A small robot car's gear motor lies on its side between two decks, and this part holds it to the lower one.
- The gearbox has a flat outboard face with two 3.1 mm through holes, one above the other, 17.5 apart, 20.5 ahead of the axle. The axle is 18 above the lower deck. On the same face, a peg 2 high starts 7.5 behind the line of the holes, and a hook 1.4 high starts 7.7 ahead of it.
- The lower deck has two 3.2 holes for M3 screws from below, 8 apart fore and aft, centred under the gearbox holes and 2.5 outboard of the gearbox face. The deck's edge is 5.5 outboard of that face.
- The upper deck is 30 above the lower. The wheel's rim turns 8 outboard of the gearbox face, and screw heads must clear it too.
- The wheel pushes up with 4.4 N, 21 outboard of the gearbox face; the motor stalls at 0.08 N m.
- 6,000 a year, assembled by pupils.

The space is a slot: 8 mm from gearbox to rim, with the screw heads inside it. A plain block of 14 × 5 flat bar fits between the peg and the hook, and leaves 3 mm for low heads. I saw it from 6061, then drill and tap it in two set-ups, so there is no tool to pay for, and either broad face can lie on the gearbox.

It is 29.5 tall, 0.5 short of the upper deck. Two 3.2 cross holes at 9.25 and 26.75 above the foot put the axle at 18. Long screws pass through block and gearbox together.

The foot has two M3 threads, 8 apart and 6.5 deep, with 1 mm of metal on each side in the 5 mm thickness. The wheel tips the block about its inboard edge: 4.4 × 21 / 2.5 = 37 N, shared by two screws, which is little for M3. The threads end below the lower cross hole, and their drilled tips pass beside it. Tumbling and black anodising finish it.

The part in build123d (millimetres):

```python
"""Motor mount. The origin is the middle of the foot, on the lower deck and 2.5 from the gearbox face; z points up.
LOWER_TOP and AXLE_Z are heights above the ground."""

from build123d import *

UP = (Align.CENTER, Align.CENTER, Align.MIN)
SIDES = (-1, 1)  # lower, upper cross hole
M3, M3_PITCH, M3_CLEAR = 3, 0.5, 3.2
LOWER_TOP = 15
TYRE_R = 33
AXLE_Z = TYRE_R
FIXING_PITCH = 17.5
MOUNT_W, MOUNT_T, MOUNT_H = 14, 5, 29.5
MOUNT_TAP_PITCH, MOUNT_TAP_DEPTH = 8, 6.5
MOUNT_HOLES_Z = [AXLE_Z - LOWER_TOP + k * FIXING_PITCH / 2 for k in SIDES]

with BuildPart() as mount:
    Box(MOUNT_W, MOUNT_T, MOUNT_H, align=UP)
    with BuildSketch(Plane.XZ):
        with Locations(*[(0, z) for z in MOUNT_HOLES_Z]):
            Circle(M3_CLEAR / 2)
    extrude(amount=MOUNT_T, both=True, mode=Mode.SUBTRACT)
    with GridLocations(MOUNT_TAP_PITCH, 1, 2, 1):
        Cylinder(M3 / 2, MOUNT_TAP_DEPTH, align=UP, mode=Mode.SUBTRACT)
        Cylinder((M3 - M3_PITCH) / 2, MOUNT_TAP_DEPTH + 3 * M3_PITCH, align=UP, mode=Mode.SUBTRACT)

result = mount.part
```
